This deck joins the arms, electronics and upper deck of a small, cheap camera quadcopter, flown in dry weather. Datum: craft centre, x rearward, y right, mm.

- Four 3 mm thick arms lie under it on the diagonals, clamped from below by a 1.5 mm plate reaching radius 15.5. M2 screws come up at radii 5.5 and 12 and need threads here.
- Worst load: 40 N up or down on an arm at radius 71.
- M2 posts at (−25, ±9) and (39.5, ±9).
- Open control board above, on M2 screws at radius 18 on both axes.
- USB socket, 3.2 (x) × 8.9, passes through at (−11.6, 0).
- Camera heel dips 0.5 into it, x −37.5 to −33, 11.5 wide.
- Two upright plates, tabs 6.2 × 1.5 at (−34, ±8.75), without play.
- Capacitor, 6.3 × 11, lies along x from (25.5, 4.7).
- Camera lead tied down at (−21.6, −5).
- 20,000 a year.

An open board sits just above, so the plate must insulate: 1.5 mm phenolic laminate. Routing cuts outline, windows and holes together and needs no die.

An M2 thread in 1.5 mm of laminate has fewer than four turns, so the eight arm screws get 3.2 mm holes for pressed-in steel nuts. The 40 N knock makes 40 × 55.5 = 2,220 N mm at the clamp's edge. With 4.5 mm between the two plates' middles, that is 490 N along this plate. The laminate round the nuts is to be tested under it.

Two ears, 41 mm across, carry the side screws of the board, with 1.4 mm of laminate outside each hole. The USB window leaves 0.7 mm all round. The tab slots are 7 × 1.6 mm with round ends; across the tab's thickness they are only 6 mm long, so its corners wedge. The capacitor beds 0.2 mm deep in a 2.2 mm slot, beside two more slots. Two 2.1 mm holes, 3.4 mm apart, take a cable tie.

The model, in CadQuery:

```python
"""Lower plate."""

import math
import cadquery as cq

ARM_ANGLES = (45, 135, -45, -135)  # rotors 1 to 4: rear right, front right, rear left, front left
PLATE_T = 1.5
M2_CLEAR = 2.1
ARM_HOLES = (5.5, 12)  # two screws in each root
FRONT_POST, REAR_POST = (-25, 9), (39.5, 9)
POSTS = [(x, side * y) for x, y in (FRONT_POST, REAR_POST) for side in (1, -1)]
NOSE_X = -41.8
NOTCH_R = 12
SIDE_Y = 8  # inner face of the camera side plates
TAB_X = -34
TAB_SLOT_L, TAB_SLOT_W = 7, 1.6
SLOT_Y = 4.7
STACK_R = 25.5 / math.sqrt(2)  # control board: the 25.5 x 25.5 pattern, turned by 45 degrees
STACK_ANGLES = (0, 90, 180, 270)
LOWER_OUTLINE = [(NOSE_X, 10.1, 1), (-20, 12.3, 20), (-10, 11.6, 5), (0, 22, 3.5), (11.2, 10.6, 6), (41.7, 11.1, 2.1), (41.7, 6.6, 1.8), (39.4, 4.6, 2)]
LOWER_SLOT_W = 2.2
LOWER_SLOTS = [(21.5, 37.5, 0), (19, 37.5, SLOT_Y), (19, 37.5, -SLOT_Y)]
TILT_WINDOW = (-33.1, 10, 12.6)  # x, length, width: the camera's heel dips into it
LOWER_NOTCH_X = -40
USB_X, USB_WINDOW = -11.6, (4.6, 10.4)  # the USB socket points down through the lower plate
PRESS_NUT_HOLE = 3.2
TIE_AT = (-21.6, -5)
TIE_SPAN = 3.4


def symmetric(half):
    """The plate that a half outline at +y and its mirror image make, with its own radius at each corner."""
    corners = half + [(x, -y, r) for x, y, r in reversed(half)]
    body = cq.Workplane("XY").polyline([(x, y) for x, y, _ in corners]).close().extrude(PLATE_T)
    for x, y, radius in corners:
        body = body.edges(cq.selectors.NearestToPointSelector((x, y, PLATE_T / 2))).fillet(radius)
    return body


def window(x, length, width):
    """A cutter for a rectangular window with rounded corners."""
    return (
        cq.Workplane("XY", origin=(x, 0, 0))
        .rect(length, width)
        .extrude(PLATE_T)
        .edges("|Z")
        .fillet(1)
    )


def polar(radius, angle):
    a = math.radians(angle)
    return radius * math.cos(a), radius * math.sin(a)


ARM_SCREWS = [polar(r, a) for a in ARM_ANGLES for r in ARM_HOLES]
STACK_HOLES = [polar(STACK_R, a) for a in STACK_ANGLES]
TIE_HOLES = [(TIE_AT[0], TIE_AT[1] + side * TIE_SPAN / 2) for side in (1, -1)]
TAB_SLOTS = [(TAB_X, side * (SIDE_Y + PLATE_T / 2)) for side in (1, -1)]

plate = symmetric(LOWER_OUTLINE)
plate = plate.cut(
    cq.Workplane("XY").center(LOWER_NOTCH_X - NOTCH_R, 0).circle(NOTCH_R).extrude(PLATE_T)
)
for start, end, y in LOWER_SLOTS:
    plate = plate.cut(
        cq.Workplane("XY")
        .center((start + end) / 2, y)
        .slot2D(end - start, LOWER_SLOT_W)
        .extrude(PLATE_T)
    )
plate = plate.cut(
    cq.Workplane("XY").pushPoints(TAB_SLOTS).slot2D(TAB_SLOT_L, TAB_SLOT_W).extrude(PLATE_T)
)
plate = plate.cut(window(*TILT_WINDOW)).cut(window(USB_X, *USB_WINDOW))

plate = (
    plate.faces(">Z")
    .workplane(origin=(0, 0, 0))
    .pushPoints(POSTS + STACK_HOLES + TIE_HOLES)
    .hole(M2_CLEAR)
)
plate = (
    plate.faces(">Z")
    .workplane(origin=(0, 0, 0))
    .pushPoints(ARM_SCREWS)
    .hole(PRESS_NUT_HOLE)
)

result = plate
```
